- Drives the rear axle of a rescue robot by roller chain 06B-1 (pitch 9.525 mm, 5.72 mm between the inner plates).
- The motor's sprocket has 11 teeth, and the axle must turn 4.9 times slower.
- The axle's hub has a 40 mm pilot, turned to 39.8 mm and 5 mm long, and a flange 80 mm across. The flange has four M8 threads on a 64 mm circle.
- A chain guard leaves a radius of 93 mm round the axle for sprocket and chain. To tension the chain, the axle slides up to 6 mm each way from there; the guard stays.
- Peak torque 130 N m, both ways; dust gets in.
- One a year.

11 × 4.9 calls for 54 teeth, with a pitch radius of 81.9 mm. The chain's plates then reach 86 mm, and 92 with the axle at the end of its slide, inside the guard's 93.

For a single piece I have the teeth laser cut rather than hobbed. C45 gives them more wear life than mild steel. The 5 mm plate leaves 0.36 mm on each side within the chain, and matches the length of the pilot. Were the teeth 5 mm wide right to the tips, a chain more than 0.36 mm out of line would land its plates on them. So after cutting, both sides are turned down by 1 mm at the tips, running out 3.5 mm further in. That leaves the tips 3 mm wide, and they enter a chain up to 1.36 mm out of line.

At peak the chain pulls 130 / 0.082 = 1.6 kN, and each of the four M8 screws carries 130 / (4 × 0.032) = 1.0 kN.

Eight 30 mm holes on a 114 mm circle take out some 220 g. They start at a radius of 42 mm, just clear of the hub's flange, and leave webs 13.6 mm wide. The torque shears these with only 285 N each. The centre hole is 40.1 mm, so the pilot centres the sprocket to within 0.15 mm and the screws needn't.

The part in CadQuery (millimetres):

```python
"""Axle sprocket."""

import math
import cadquery as cq

PILOT_D = 40
WHEEL_PCD = 64
CHAIN_PITCH = 9.525
CHAIN_ROLLER = 6.35
DRIVE_TEETH = (11, 54)
SPROCKET_T = 5
BEVEL = (1, 3.5)  # on both sides of the teeth: depth at the tips, and how far in it runs out


def sin(a):
    return math.sin(math.radians(a))


def cos(a):
    return math.cos(math.radians(a))


def polar(r, a):
    return r * cos(a), r * sin(a)


def circle_of(pcd, count, start=0):
    return [polar(pcd / 2, start + 360 * k / count) for k in range(count)]


def root(f, lo, hi):
    """Where f changes its sign between lo and hi."""
    for _ in range(60):
        mid = (lo + hi) / 2
        lo, hi = (mid, hi) if f(mid) * f(lo) > 0 else (lo, mid)
    return lo


def pitch_r(teeth):
    return CHAIN_PITCH / 2 / sin(180 / teeth)


def toothed_outline(teeth):
    """The outline of an ISO 606 sprocket, one gap along +x, and its radius over the tips."""
    p, seat, flank = pitch_r(teeth), 0.505 * CHAIN_ROLLER, 0.12 * CHAIN_ROLLER * (teeth + 2)
    tips, half = p + 0.3 * CHAIN_ROLLER, 70 - 45 / teeth
    centre = p - (seat + flank) * cos(half), (seat + flank) * sin(half)

    def on_flank(a):
        x, y = polar(flank, a - half)
        return centre[0] + x, centre[1] + y

    def flip(v):
        return v[0], -v[1]

    last = root(lambda a: math.hypot(*on_flank(a)) - tips, 0, 40)
    end, side, tip = on_flank(0), on_flank(last / 2), on_flank(last)

    outline = cq.Workplane("XY").moveTo(*flip(tip))
    for k in range(teeth):
        def turn(v, a=360 * k / teeth):
            return v[0] * cos(a) - v[1] * sin(a), v[0] * sin(a) + v[1] * cos(a)

        next_tip = polar(tips, 360 * (k + 1) / teeth - math.degrees(math.atan2(tip[1], tip[0])))
        outline = (
            outline
            .threePointArc(turn(flip(side)), turn(flip(end)))
            .threePointArc(turn((p - seat, 0)), turn(end))
            .threePointArc(turn(side), turn(tip))
            .threePointArc(polar(tips, 360 * (k + 0.5) / teeth), next_tip)
        )
    return outline.close(), tips


outline, tips = toothed_outline(DRIVE_TEETH[1])
sprocket = (
    outline.extrude(SPROCKET_T)
    .faces(">Z").workplane(origin=(0, 0, 0))
    .hole(PILOT_D + 0.1)
    .pushPoints(circle_of(WHEEL_PCD, 4, 45)).hole(8.5)
    .pushPoints(circle_of(114, 8)).hole(30)
)

# what is turned off for the bevels; it reaches beyond the plate
deep, run = BEVEL
bevels = (
    cq.Workplane("XZ")
    .polyline([
        (tips - 2 * run, -deep),
        (tips + 2 * run, -deep),
        (tips + 2 * run, SPROCKET_T + deep),
        (tips - 2 * run, SPROCKET_T + deep),
        (tips + run, SPROCKET_T - 2 * deep),
        (tips + run, 2 * deep),
    ])
    .close()
    .revolve(360, (0, 0, 0), (0, 1, 0))
)

result = sprocket.cut(bevels)
```
